A helper walks behind a person in a powered walking frame and needs something to hold, to steady or lift the wearer.

- Datum: the rear faces of two upright 20 mm square bars, 150 mm apart between centres. Each has a 9 mm hole at the handle's height, countersunk at the front for an M8 screw.
- Load: 400 N in any direction at the grip.
- Waist parts lie from 13 mm above the holes' axis and reach 34 mm to the rear. A cabinet lies from 87 mm above it and reaches 89 mm to the rear.
- A hand must close round the grip clear of both.
- No sharp ends or edges; wiped with disinfectant.
- 60 a year.

The grip has to stand behind the cabinet, so the load has a long lever on two small joints.

I bend one 16 mm rod of 6061 into a U while it is in the T4 temper, and have it aged to T6 afterwards: the bend stretches the outer side by 8 / 75 = 11%, about all that T6 bears before it cracks. It needs no welds, which would soften the alloy at the roots. The bend is a single half circle of 75 mm radius, half the distance between the uprights, so one bend makes the whole shape. Straight legs of 36 mm put the grip's middle 111 mm behind the uprights. Its inner side is then at 103 mm, 14 mm clear of the cabinet.

Each end is tapped M8, 18 mm deep, well short of the bend. The screws come from the front and nothing stands out at the sides.

With 400 N upward at the middle, each leg takes 200 N × 111 mm = 22 N m. Round the tapped hole the section modulus is 377 mm³, so the stress is 59 MPa, far below yield. The joints need more care. Each end bears on the upright with a ring 16 mm outside and 9 mm inside, which has 137 mm² and a section modulus of 362 mm³, so its screw must pull with 22 200 × 137 / 362 = 8.4 kN to keep the joint shut. A countersunk head rubs more than a flat one: with a friction of 0.14, an M8 screw takes about 2.1 N m for each kN. Tightened to 25 N m, it pulls with about 12 kN. The rod's top is 8 mm above its axis, which clears the waist parts by 5 mm.

The model, in CadQuery:

```python
"""Handle."""

import cadquery as cq

PITCH = {2: 0.4, 3: 0.5, 4: 0.7, 5: 0.8, 6: 1, 8: 1.25, 12: 1, 16: 1, 22: 1, 24: 1}  # fine from M12 up
UPRIGHT_X = 75
HANDLE_D = 16
HANDLE_LEG = 36
HANDLE_TAP, HANDLE_TAP_DEPTH = 8, 18
HANDLE_HOLES = [(k * UPRIGHT_X, 0) for k in (-1, 1)]

path = (
    cq.Workplane("XY")
    .moveTo(UPRIGHT_X, 0)
    .lineTo(UPRIGHT_X, HANDLE_LEG)
    .threePointArc((0, HANDLE_LEG + UPRIGHT_X), (-UPRIGHT_X, HANDLE_LEG))
    .lineTo(-UPRIGHT_X, 0)
)

# blind threads have the drill's run-out under them
result = (
    cq.Workplane("XZ")
    .moveTo(UPRIGHT_X, 0)
    .circle(HANDLE_D / 2)
    .sweep(path)
    .pushPoints(HANDLE_HOLES)
    .hole(HANDLE_TAP, HANDLE_TAP_DEPTH)
    .pushPoints(HANDLE_HOLES)
    .hole(HANDLE_TAP - PITCH[HANDLE_TAP], HANDLE_TAP_DEPTH + 2 * PITCH[HANDLE_TAP])
)
```
